- Job: pass a breaker's closing thrust from a steel link to the contact carrier, and collapse when a catch lets go.
- Datum: centre of its pivot pin, contacts closed; u to the rear, v up; x across the pole. Millimetres.
- Pivot pin: 2.0, fixed in the carrier.
- Link: 1.5 wire at (1.1, -4.3), pushing almost straight up. 30 N all the time the breaker is on. If the handle is forced past off, the link pulls with 190 N instead, on a line 4.1 from the pin.
- Catch: a sprung lever holds the latch at (7.67, -8.84), square to the line from the pin.
- Stop: a lug on the carrier, touching the latch's front edge 8.5 to 10.5 from the pin, about (2.45, -9.18). It takes the latch when the link pulls.
- Space: x 2.1 to 4.0 beside the catch's lever; up to 5.6 around pin and link.
- On its way back the latch must push the sprung catch aside and drop behind it.
- The carrier may be near live parts; the link must not become live.
- Warm closed case beside 80 A conductors.
- 200,000 a year.

The load is constant and the place is warm, so creep would slowly shift the catch point. PPS with 40% glass resists that, and it insulates the link from the live side, which a steel latch would not.

The link's line passes only 1.4 mm from the pin, while the nose holds at 11.7 mm. So the catch carries 30 × 1.4 / 11.7 = 3.6 N, and a weak trigger can free it.

The nose is the corner of a 26° sector. Its rim falls away by 1 mm towards the other corner, which makes a cam that eases the catch aside on the return.

The sector is 1.6 mm thick, to pass beside the catch's lever. The part around pin and link is 2.8 thick and 4.6 wide. A forced handle pulls the latch onto its stop with 190 × 4.1 / 9.5 = 82 N. This bends the sector most where the thicker part ends, 6.7 mm from the pin and 2.8 mm from the middle of the stop. The sector is 3.3 mm wide there and sees 82 × 2.8 / (1.6 × 3.3² / 6) = 79 MPa. This PPS breaks at about 190 MPa cold and still over 100 MPa warm, so a smooth sector would hold. But the thicker part's round end meets the sector's front edge there in a sharp inner corner, on the side that the stop's push stretches. That can double the stress to about 160 MPa, and a warm latch may crack. So this corner must get a radius of 1 mm, as thick as the sector. The radius ends 7.6 mm from the pin, clear of the stop. The sector is 3.7 mm wide there and sees 82 × 1.9 / (1.6 × 3.7² / 6) = 43 MPa, and even half as much again for the curve holds warm. One side is flat, and the mould parts there.

The model, in CadQuery:

```python
"""Latch. Its rim cams the catch aside as the handle draws it back. It insulates the link from live parts.

The origin is the pivot of the carrier and of the catch's lever, 12.9 behind the latch's pin and 4.3 below it.
X points to the rear, Y up and Z across the pole, from x = 2.2.
"""

import cadquery as cq
from math import acos, atan2, cos, degrees, radians, sin

FIT = 0.15
LINK_D = 1.5
EYE = cq.Vector(-11.8, 0)
LATCH_PIN = cq.Vector(-12.9, 4.3)
LATCH_PIN_D = 2
LATCH_R = 11.7
LATCH_ARC = 26
LATCH_T = 1.6
LATCH_HUB = 2.8


def polar(radius, angle):
    return cq.Vector(radius * cos(radians(angle)), radius * sin(radians(angle)))


def heading(v):
    return degrees(atan2(v.y, v.x))


NOSE_ANGLE = heading(LATCH_PIN) + 180 - degrees(acos(LATCH_R / LATCH_PIN.Length))

rim = [LATCH_PIN + polar(LATCH_R - drop, NOSE_ANGLE - share * LATCH_ARC) for share, drop in ((0, 0), (0.5, 0.35), (1, 1))]
latch = (
    cq.Workplane("XY")
    .moveTo(rim[0].x, rim[0].y)
    .lineTo(LATCH_PIN.x, LATCH_PIN.y)
    .lineTo(rim[2].x, rim[2].y)
    .threePointArc((rim[1].x, rim[1].y), (rim[0].x, rim[0].y))
    .close()
    .extrude(LATCH_T)
)

middle = (EYE + LATCH_PIN) * 0.5
span = EYE - LATCH_PIN
hub = (
    cq.Workplane("XY")
    .moveTo(middle.x, middle.y)
    .slot2D(span.Length + 4.6, 4.6, heading(span))
    .extrude(LATCH_HUB)
)
latch = latch.union(hub)

for d, centre in ((LATCH_PIN_D, LATCH_PIN), (LINK_D, EYE)):
    latch = latch.moveTo(centre.x, centre.y).circle((d + FIT) / 2).cutThruAll()

result = latch
```
